- Function: the lower half of a clamp that holds an electronics housing of roughly 0.4 kg on a drone's arm, so that it neither slides nor turns.
- Arm tube: 41.275 mm across. The datum is its axis, at the housing's middle.
- Housing above: 120 mm long, 66 mm wide. It bears on the tube only through its two end walls, 58 to 60 mm from the middle, and ends 0.2 mm above the axis.
- It has blind holes for 3.5 mm self-tapping screws at (±54, ±27.5) mm, open downward and 20 mm deep.
- Rotor vibration, hard landings, sun, spray and hosing.
- 12,000 are needed a year.

The clamp must squeeze the tube, so it ends 0.2 mm below the axis. With the housing's own 0.2 mm that leaves a 0.4 mm gap for the screws to close.

It is a half shell 120 mm long, moulded in PA6-GF30 with its parting at the flanges, so the tool opens straight and needs no slides. Most of the shell is 2.2 mm thick. Near each end it thickens to 4 mm, because the housing's end walls press on the tube there and the clamp has to answer them.

A flange 2.8 mm thick joins the four screw places. At each one a 9 mm boss reaches down to 13 mm below the axis, with a 4.1 mm hole. A 25 mm screw seated there enters the housing by about 12 mm, over three times its diameter, and stays clear of the blind hole's end.

CAD program (CadQuery, mm):

```python
"""Controller clamp."""

import cadquery as cq

CLAMP_GAP = 0.2  # each half of a clamp stops this short of the middle, so that its bolts squeeze the tube
TUBE_D = 41.275
TUBE_R = TUBE_D / 2
ESC_L = 120
ESC_W = 66
ESC_WALL = 2.2
ESC_SCREW = (54, 27.5)

CLAMP_SEAT = 13

half = [
    (ESC_L / 2, 0),
    (ESC_L / 2, TUBE_R),
    (ESC_L / 2 - 1, TUBE_R + 4),
    (ESC_L / 2 - 9, TUBE_R + 4),
    (ESC_L / 2 - 11, TUBE_R + ESC_WALL),
]
screws = [(sx * ESC_SCREW[0], sy * ESC_SCREW[1]) for sx, sy in [(1, 1), (-1, 1), (-1, -1), (1, -1)]]

shell = (
    cq.Workplane("XY")
    .polyline(half + [(-x, r) for x, r in reversed(half)])
    .close()
    .revolve(360, (0, 0), (1, 0))
    .intersect(
        cq.Workplane("XY")
        .box(2 * ESC_L, 2 * ESC_W, ESC_W, centered=(True, True, False))
        .translate((0, 0, -ESC_W - CLAMP_GAP))
    )
)

flange = (
    cq.Workplane("XY", origin=(0, 0, -CLAMP_GAP))
    .placeSketch(cq.Sketch().rect(ESC_L - 1, ESC_W + 2).vertices().fillet(4.5))
    .extrude(-(3 - CLAMP_GAP), taper=2)
)

bosses = (
    cq.Workplane("XY", origin=(0, 0, -1))
    .pushPoints(screws)
    .circle(9 / 2)
    .extrude(-(CLAMP_SEAT - 1), taper=1)
)

tube = cq.Workplane("YZ").circle(TUBE_R).extrude(ESC_L, both=True)

screw_holes = (
    cq.Workplane("XY")
    .pushPoints(screws)
    .circle(4.1 / 2)
    .extrude(-CLAMP_SEAT, taper=0.7)
)

result = shell.union(flange).union(bosses).cut(tube).cut(screw_holes)
```
